A server blade's cover is held by a steel leaf spring. This button sits on the leaf, and a thumb presses it to free the cover.

Heights are from the leaf's outer face, at the centre of its hole.
- The leaf is 0.8 mm thick, with a hole of 3.1 mm.
- The button shows through a round opening of 17.2 mm in a grey painted plate, whose rim stands 2.0 mm high. It must not stand above the rim, because the blade slides past a wall.
- The leaf bends 1.2° about a line 49 mm away, so the button sinks about 1 mm without touching the opening.
- Thumb force is about 5 N. The thumb should find the middle by feel and the eye should find the button at once.
- It must not come off or rattle.
- 20,000 a year.

The opening and the rim's height nearly settle the outside. I make a disc of 16.6 mm, which leaves 0.3 mm all round, and 2.0 mm thick, so that it ends flush with the rim. Tilting by 1.2° moves its top edge only 0.04 mm sideways.

The top is dished 0.7 mm deep with a 30 mm radius, which leads the thumb to the middle, and its edge is rounded 0.5 mm. Moulded ABS takes bright chrome plating well, and that stands out on grey paint.

A screw from behind would find only 1.3 mm of plastic at the middle. Instead a 3 mm stem passes through the leaf and is formed over with heat. It is moulded 1.35 mm longer than the leaf is thick, and that length holds just the plastic for a head 4.5 mm wide and 0.6 mm high. The stem must be masked when the button is plated, because a chromed skin doesn't soften with the plastic: it would crack and flake, and spoil the head. The thumb presses the disc onto the leaf, so the head only has to keep the button in place.

The model, in FreeCAD:

```python
"""Cover button."""

import FreeCAD as App
import Part
from FreeCAD import Vector

THIN = 0.8
LATCH_D = 16.6

staked = True

button = Part.makeCylinder(LATCH_D / 2, 2)
top_edges = [e for e in button.Edges if e.CenterOfMass.z > 1.9]
button = button.makeFillet(0.5, top_edges)
button = button.cut(Part.makeSphere(30, Vector(0, 0, 31.3)))

stem_length = THIN + (0.6 if staked else 1.35)
stem = Part.makeCylinder(3 / 2, stem_length, Vector(0, 0, -stem_length))
button = button.fuse(stem)

if staked:
    head = Part.makeCylinder(4.5 / 2, 0.6, Vector(0, 0, -THIN - 0.6))
    button = button.fuse(head)

result = button.removeSplitter()
Part.show(result)
```
